One of two upright walls in a driverless sweeper's frame. Positions are (x to the rear, z up) in mm, from the floor under the axle.

- Stub axle at (0, 110): 20 spigot, four M5 on 66. Wheel load up to 2,400 N, 48 outside the plate.
- Gearmotor at (0, 398.8): 40 boss, four M6 on 70; it slides by 6 vertically to tension its belt, which runs down to the wheel outside the plate.
- Deck pivot: M8 screw at (-180, 125).
- Floor plate below: top z 160.5, rear edge x -215. Shelf above: underside z 450 from x -130 to 150, then rising by 10° to x 410. Bulkhead at x 140.
- Also welded on: outside, 25 square tubes at (-407, 235), (150, 173) and (300, 173), and two 3 mm bars from (±62, 220) down to (±80, 97), which close the gap to the tyre beside the belt; inside, the hopper's runner, x 143 to 393 and z 100 to 140, which closes the backs of the M4 holes at z 124.
- Rack: M5 at (-474, 185.5 and 245.5).
- Guards, sensors, contacts: M4 at (±73, 247 and 417), (-220 and -90, 228), (193 and 237, 124 and 148), (300 and 370, 124).
- 40 loom hole at (-160, 365); 20 key access at (353, 173); hand access to a motor round (-155, 250).
- Floor clearance 65. Keep it light.
- 300 a year; it never leaves the frame.

Nearly everything here is a hole at an exact place in one plane, so the plate is laser-cut from S235, which also welds well. It's coated after welding.

The thickness is 5 mm. The wheel's moment is 2,400 N × 48 mm = 115 Nm. If all of it went up the 240 mm strip between the motor window and the bulkhead, W = 240 × 5² / 6 = 1,000 mm³ gives 115 MPa, about half of yield. Five millimetres also takes the M4 and M5 threads directly, tapped in a jig.

The gearmotor's boss and screws get vertical slots for the 6 mm slide. Behind the floor plate the lower edge lies at z 96 and drops to 76 only under the axle, to leave metal round its lower screws.

A 110 × 130 window opens the motor to a hand. Two more, 200 × 236 and 140 × 76, take out about 2.2 kg. Their corners are rounded by 20 to 30 mm.

The part in build123d (millimetres):

```python
"""Side plate, drawn flat: x runs to the rear, y is the height above the floor (the brief's z)."""

import math
from build123d import *

SIDES = (-1, 1)  # the two signs, for places either side of a middle
CLEAR = {3: 3.4, 4: 4.5, 5: 5.5, 6: 6.6, 8: 9}  # ISO 273 clearance holes
PLATE = 5
FRAME_FRONT = -490
FRAME_REAR = 400
TUBE = 25
RAIL_Z = 173
FLOOR_TOP = RAIL_Z - TUBE / 2
FLOOR_REAR = -215
SIDE_WINDOW = ((-310, 222), 140, 76)
SHELF_Z = 450
SHELF_KNEE, SHELF_TILT = 150, 10  # the shelf rises from this x, by so many degrees
HINGE_X = 353
WHEEL_D = 220
AXLE_Z = WHEEL_D / 2
AXLE_PCD = 66
GEARBOX_PCD = 70
TAKE_UP = 6
DRIVE_Z = 398.8
BELT_GUARD_Z = 332
BELT_GUARD_SCREWS = (146, 170)
DECK_PIVOT = (-180, 125)
MOTOR_WINDOW = (-155, 250)
COVER_AT = (-155, 228)
COVER_SCREWS = 130
SHELF_GRADE = math.tan(math.radians(SHELF_TILT))
RACK_X = -442
RACK_ROW, RACK_SIDE_SCREWS = 32, (25, 85)  # its screws stand so far ahead of its front face, which is at RACK_X, and so far above the floor plate
CABLE_HOLE = (-160, 365)
CABLE_HOLE_D = 40
CONTACT_AT = (335, 124)
CONTACT_SCREWS = 70
DROP_REAR = (215, 112)
DROP_SCREWS = [(-12, 22), (-36, 22)]


def grid(a, b):
    return [(i * a / 2, j * b / 2) for i in SIDES for j in SIDES]


def holes(places, d):
    with Locations(*places):
        Circle(d / 2, mode=Mode.SUBTRACT)


def window(at, width, height, radius):
    with Locations(at):
        RectangleRounded(width, height, radius, mode=Mode.SUBTRACT)


def polar(radius, angle, about=(0, 0)):
    return about[0] + radius * math.cos(math.radians(angle)), about[1] + radius * math.sin(math.radians(angle))


def bolt_circle(d, about=(0, 0), count=4):
    return [polar(d / 2, (k + 0.5) * 360 / count, about) for k in range(count)]


def pair(at, span):
    return [(at[0] + s * span / 2, at[1]) for s in SIDES]


def slots(places, d):
    with Locations(*places):
        SlotCenterToCenter(TAKE_UP, d, rotation=90, mode=Mode.SUBTRACT)


def gearbox_screws(z=0):
    """Clear of the belt's strands, so that a key reaches them with the belt on."""
    return [polar(GEARBOX_PCD / 2, angle, (0, z)) for angle in range(0, 360, 90)]


GUARD_SCREWS = [(a, BELT_GUARD_Z + b) for a, b in grid(*BELT_GUARD_SCREWS)]


def rear_drop_screws():
    """The bracket's foot lies ahead of the sensor on one side and behind it on the other; both side plates are tapped for both."""
    return [(DROP_REAR[0] + s * b, DROP_REAR[1] - a) for s in SIDES for a, b in DROP_SCREWS]


outline = [(FRAME_FRONT, FLOOR_TOP), (FLOOR_REAR, FLOOR_TOP), (FLOOR_REAR, 96), (-50, 96), (-30, 76), (30, 76), (50, 96), (FRAME_REAR, 96),
           (FRAME_REAR, SHELF_Z + (FRAME_REAR - SHELF_KNEE) * SHELF_GRADE), (SHELF_KNEE, SHELF_Z), (-120, SHELF_Z), *((x, 262) for x in (-430, FRAME_FRONT))]
with BuildPart() as plate:
    with BuildSketch():
        Polygon(*outline, align=None)
        window((272, 318), 200, 236, 30)
        window(MOTOR_WINDOW, 110, 130, 30)
        window(*SIDE_WINDOW, 20)
        holes([CABLE_HOLE], CABLE_HOLE_D)
        holes([(0, AXLE_Z), (HINGE_X, RAIL_Z)], 20.3)
        slots([(0, DRIVE_Z)], 40.3)
        slots(gearbox_screws(DRIVE_Z), CLEAR[6])
        holes(bolt_circle(AXLE_PCD, (0, AXLE_Z)) + [(RACK_X - RACK_ROW, FLOOR_TOP + z) for z in RACK_SIDE_SCREWS], 5)
        holes([DECK_PIVOT], CLEAR[8])
        holes(rear_drop_screws() + pair(CONTACT_AT, CONTACT_SCREWS) + pair(COVER_AT, COVER_SCREWS) + GUARD_SCREWS, 4)
    extrude(amount=PLATE)

result = plate.part
```
